Design a connector that holds two round members at right angles in an adjustable gripper frame. One lies along y through the origin; the other lies along z and crosses the x axis at x = 15.

- Either member can be a stainless tube, 12 mm h9 with a 0.6 mm wall. The second can also be an aluminium guide, 12 mm across, with a 16 mm flange that rests on the connector. The guide may be gripped only from 5 to 17 mm below that flange.
- Each member is released, slid, turned and fixed without disturbing the other, using a 3 mm hexagon key.
- Each grip holds 1.5 N m of turning without crushing the tube.
- Tube scales are read at a face 8 mm from the connector's centre.
- Air fittings pass at x = 31.75; nothing may reach them.
- Quantity: 1,800 a year.

Each member gets its own clamp: a bore, a 1.5 mm slit out to the nearer end, and one M4 screw, which takes the 3 mm key. The two ends are the same clamp, turned a quarter against each other. I mill the block from 7075, since the roughly 2 mm walls round the bores flex each time a clamp is closed.

The scale's reading face makes the block 16 mm wide, which also grips the guide over nearly 11 mm of its permitted length. It is 47 mm long and ends at x = 31, clear of the fittings. Bores of 12.05 mm let stock tube slide without much closing movement.

Each screw sits 10 mm from its bore's axis, which leaves 1 mm between the bore and the head's counterbore. At 1.5 N m it pulls with about 1,875 N, and that force alone holds 2 x 0.15 x 1,875 x 6 = 3.4 N m. The head is sunk, and the M4 x 10 screw has 5.5 mm of thread in the far jaw.

CAD program (CadQuery, mm):

```python
"""Clamp block."""

import cadquery as cq

M4 = 4
M4_CLEAR = 4.5
M4_COUNTERBORE = 8
LEAD_IN = 0.4
TUBE_D = 12  # polished stock tube, h9, used as drawn
CLAMP_PLAY = 0.05
CLAMP_BORE = TUBE_D + CLAMP_PLAY  # a stock oversize reamer, since the tube is not machined
BLOCK_W, BLOCK_CHAMFER = 16, 1.5
BORE_OFFSET, BLOCK_END = 15, 16
SLIT = 1.5
PINCH_OFFSET = 10
PINCH_SINK = 4.3


def turned(outline):
    """A solid of revolution about Z, from its outline as (radius, z)."""
    return cq.Workplane("XZ").polyline(outline).close().revolve(360, (0, 0, 0), (0, 1, 0))


def through_hole(d, length, mouth):
    """A hole from z = 0 down, chamfered at both mouths."""
    return turned([(0, 0), (d / 2 + mouth, 0), (d / 2, -mouth), (d / 2, mouth - length), (d / 2 + mouth, -length), (0, -length)])


BLOCK_CLAMPS = [
    cq.Location(),
    cq.Location(cq.Plane(origin=(BORE_OFFSET, 0, 0), xDir=(-1, 0, 0), normal=(0, -1, 0))),
]


def clamp_cuts():
    """What is cut from one end of a clamp block."""
    half = BLOCK_W / 2
    bore = through_hole(CLAMP_BORE, BLOCK_W, LEAD_IN).rotate((0, 0, 0), (1, 0, 0), -90).translate((0, half, 0))
    slit = cq.Workplane("XY").box(BLOCK_END, BLOCK_W, SLIT).translate((-BLOCK_END / 2, 0, 0))
    pinch = turned([(0, half), (M4_COUNTERBORE / 2, half), (M4_COUNTERBORE / 2, half - PINCH_SINK), (M4_CLEAR / 2, half - PINCH_SINK),
                    (M4_CLEAR / 2, 0), (M4 / 2, 0), (M4 / 2, -half), (0, -half)]).translate((-PINCH_OFFSET, 0, 0))
    return bore.union(slit).union(pinch)


block = (
    cq.Workplane("XY", origin=(BORE_OFFSET / 2, 0, 0))
    .box(BORE_OFFSET + 2 * BLOCK_END, BLOCK_W, BLOCK_W)
    .faces("<X").edges("|Y").chamfer(BLOCK_CHAMFER)
    .faces(">X").edges("|Z").chamfer(BLOCK_CHAMFER)
)
for clamp in BLOCK_CLAMPS:
    block = block.cut(cq.Workplane(obj=clamp_cuts().val().moved(clamp)))

result = block
```
